The holding brake of a servo motor squeezes a steel disc between two flat steel faces with 335 N. Each side of the disc needs a friction layer, and the two together must hold at least 4 N m. That makes 6,000 layers a year.

The disc is 50 mm across. It has a square hole of 22.15 mm with 2 mm corner radii, in which a hub slides. One steel face has a 23 mm bore, the other a 32 mm bore; both reach beyond the disc. The brake closes at standstill, apart from rare emergency stops, and may wear by 0.1 mm in all before it stops opening. It runs dry and warm, beside the winding.

Friction has to come from the largest radius, so the ring goes right out to the disc's 50 mm edge. Its bore is 33 mm. That clears the corners of the square hole, which reach 29.7 mm, and keeps the ring on the steel face with the 32 mm bore.

The mean radius is then 20.75 mm. With friction of 0.35, two faces hold 2 × 0.35 × 335 × 0.02075 = 4.9 N m, which leaves some room for a lower friction; a test must confirm it. The pressure is 335 / 1,108 = 0.3 MPa, which is light.

The material is a friction grade of phenolic laminate, 1 mm thick, ten times the whole wear allowance. Flat rings are cut from sheet by water jet without a tool, dried, and bonded to the disc. A laser would char the resin at the edges and give off harmful fumes.

The part in build123d (millimetres):

```python
"""Brake lining."""

from build123d import *

LINING_T = 1
DISC_D = 50
LINING_BORE = 33


def ring_section(bore, d, length, edge=0.0):
    """The half section of a ring that stands on z = 0; its four edges are chamfered only if edge is above 0."""
    with BuildSketch(Plane.XZ) as sketch:
        with Locations((bore / 2, 0)):
            Rectangle((d - bore) / 2, length, align=Align.MIN)
        if edge:
            chamfer(sketch.vertices(), edge)
    return sketch.sketch


bore = LINING_BORE
d = DISC_D
length = LINING_T
edge = 0.0

with BuildPart() as part:
    revolve(ring_section(bore, d, length, edge), Axis.Z)

result = part.part
```
